- Top of an outrunner motor's rotor. It joins magnet ring, shaft and propeller, and turns at up to 30,000 rpm with 0.2 N m.
- Heights in mm above the motor's mounting face.
- Shaft: a 5.022 to 5.030 seat from 15.1 to 18.2, above a 6.6 collar. It must not turn in the bell while the propeller nut is run on or off.
- Steel ring: 23.8 bore, 26.5 outside, top edge at 15.2.
- Fourteen magnets, each a 21-degree arc, 21.4 inside, are bonded in that ring with their tops at 13.1. They need even spacing.
- The stator below is 21 across; its windings reach 14.2 and need cooling air.
- Propeller: a flat polycarbonate hub, 13.5 across, pressed down at 18.5 with 800 N.
- Dusty air. 20,000 a year.

Balance at 30,000 rpm asks for one axis, so I turn the shaft bore and the ring's spigot in one chucking, from 7075-T6. The bore is 5 H7, which makes the shaft a press fit of 0.01 to 0.03 mm. The spigot is 23.76 mm, with 0.02 mm a side for adhesive.

Below the spigot, 14 teeth 1 mm high are milled to stand between the magnets' ends. Each magnet has 0.2 degrees of play on either side, so no separate jig is needed to space them.

Five swept spokes, 2.2 mm wide, join hub and rim, and the windows between them let air through to the windings. The underside clears the windings by 0.9 mm.

The propeller's seat is 11 mm across. With friction of 0.2 at a mean radius of 4 mm, 800 N holds 0.64 N m, three times the peak. Polycarbonate creeps, though, so 20 V grooves, 0.4 mm deep, bite into the hub and keep the drive as the clamping force falls. The rim has a shallow scallop beside each spoke.

CAD program (build123d, mm):

```python
"""Bell."""

import math
from build123d import *

LEAD_IN = 0.3
BASE_HUB = 13.4
GLUE = 0.04  # on the diameter of a bonded seat
MAGNETS = 14
MAGNET_ARC = 21
COMB_HIGH, COMB_PLAY = 1, 0.2  # the bell's teeth space the magnets, with these degrees of play on each flank
BELL_D = 26.5
RING_BORE = 23.8
RING_TOP = 15.2
SPIGOT_Z, SPIGOT_BORE, BELL_UNDER = 13.1, 22, 15.1
COMB_Z = SPIGOT_Z - COMB_HIGH
BELL_EDGE_Z, BELL_RIM_D, BELL_RIM_Z, SEAT_D, SEAT_Z = 15.9, 23.6, 17, 11, 18.5
SERRATIONS, SERRATION_DEEP, SERRATION_FROM, SERRATION_TO = 20, 0.4, 3.2, 7.4  # they bite into the propeller's hub
SPOKES, SPOKE_WIDE, SPOKE_SWEEP, WINDOW_IN, WINDOW_OUT, WINDOW_R = 5, 2.2, 22, 5.8, 10.5, 1.3
NOTCH_AT, NOTCH_WIDE, NOTCH_FROM, NOTCH_ARC, NOTCH_Z = 12.8, 2.8, -4, -16, 16.1
SHAFT_D = 5
DOWN = (Align.CENTER, Align.CENTER, Align.MAX)


def rounded(corners, radius=0, on=Plane.XY, inset=0):
    """A polygon whose corners (x, y, radius) are rounded; inset moves all its sides inward."""
    corners = [(Vector(x, y), r) for x, y, r in [(*c, radius)[:3] for c in corners]]
    if sum(a.cross(b).Z for (a, _), (b, _) in zip(corners, corners[1:] + corners[:1])) < 0:
        corners.reverse()
    turns = []
    for (last, _), (at, r), (following, _) in zip(corners[-1:] + corners, corners, corners[1:] + corners[:1]):
        come, go = (at - last).normalized(), (following - at).normalized()
        half = math.atan2(come.cross(go).Z, come.dot(go)) / 2
        at = at + Vector(-come.Y, come.X) * inset - come * inset * math.tan(half)
        back = (r - math.copysign(1, half) * inset) * abs(math.tan(half)) if r else 0
        turns.append((at - come * back, come, at + go * back))
    with BuildSketch() as sketch:
        with BuildLine():
            for (start, way, end), (onward, next_way, _) in zip(turns, turns[1:] + turns[:1]):
                assert (onward - end).dot(next_way) > 0, f"no room for the radius at {end}"
                if start != end:
                    TangentArc(start, end, tangent=way)
                Line(end, onward)
        make_face()
    return on * sketch.sketch


def whole(half):
    """The corners of the right half, and their mirror images."""
    return half + [(-x, *rest) for x, *rest in reversed(half) if x]


def polar(radius, angle):
    return radius * math.cos(math.radians(angle)), radius * math.sin(math.radians(angle))


def section(points):
    """Half of a turned piece's section: (radius, z)."""
    return rounded(points, on=Plane.XZ)


def bell_window():
    """The opening between two swept spokes."""
    with BuildSketch() as window:
        Circle(WINDOW_OUT)
        Circle(WINDOW_IN, mode=Mode.SUBTRACT)
        with PolarLocations((WINDOW_IN + WINDOW_OUT) / 2, SPOKES):
            Rectangle(WINDOW_OUT - 2, SPOKE_WIDE, rotation=SPOKE_SWEEP, mode=Mode.SUBTRACT)
        fillet(window.vertices(), WINDOW_R)
    return window.faces().sort_by_distance(polar(WINDOW_OUT, 180 / SPOKES))[0]


def bell_notch():
    """The scallop in the rim beside each spoke."""
    with BuildSketch() as notch:
        with BuildLine(mode=Mode.PRIVATE) as way:
            CenterArc((0, 0), NOTCH_AT, NOTCH_FROM, NOTCH_ARC)
        SlotArc(way.wires()[0], NOTCH_WIDE)
    return notch.face()


def magnet_gap():
    """The room of the first magnet between two teeth of the bell's comb."""
    return rounded([polar(radius, angle) for radius, angle in ((BASE_HUB / 2, -COMB_PLAY), (BELL_D * 0.6, -COMB_PLAY),
                                                               (BELL_D * 0.6, MAGNET_ARC + COMB_PLAY), (BASE_HUB / 2, MAGNET_ARC + COMB_PLAY))])


def serration():
    """One V groove of the propeller's seat."""
    with BuildPart() as groove:
        extrude(rounded(whole([(0, SEAT_Z - SERRATION_DEEP), (SERRATION_DEEP, SEAT_Z)]), on=Plane.YZ.offset(SERRATION_FROM)), SERRATION_TO - SERRATION_FROM)
        with Locations((SERRATION_FROM, 0, SEAT_Z)):
            Cone(0, SERRATION_DEEP, SERRATION_DEEP, align=DOWN)
    return groove.part


bore, spigot = SHAFT_D / 2, (RING_BORE - GLUE) / 2
with BuildPart() as bell:
    revolve(section([(bore + LEAD_IN, BELL_UNDER), (SPIGOT_BORE / 2, BELL_UNDER), (SPIGOT_BORE / 2, COMB_Z), (spigot - LEAD_IN, COMB_Z),
                     (spigot, COMB_Z + LEAD_IN), (spigot, RING_TOP), (BELL_D / 2, RING_TOP), (BELL_D / 2, BELL_EDGE_Z), (BELL_RIM_D / 2, BELL_RIM_Z),
                     (SEAT_D / 2, SEAT_Z), (bore, SEAT_Z), (bore, BELL_UNDER + LEAD_IN)]), Axis.Z)
    with BuildSketch(Plane.XY.offset(SEAT_Z)):
        with PolarLocations(0, SPOKES):
            add(bell_window())
    extrude(amount=BELL_UNDER - SEAT_Z, mode=Mode.SUBTRACT)
    with BuildSketch(Plane.XY.offset(SEAT_Z)):
        with PolarLocations(0, SPOKES):
            add(bell_notch())
    extrude(amount=NOTCH_Z - SEAT_Z, mode=Mode.SUBTRACT)
    with BuildSketch(Plane.XY.offset(COMB_Z)):
        with PolarLocations(0, MAGNETS):
            add(magnet_gap())
    extrude(amount=COMB_HIGH, mode=Mode.SUBTRACT)
    groove = serration()
    with PolarLocations(0, SERRATIONS):
        add(groove, mode=Mode.SUBTRACT)

result = bell.part
```
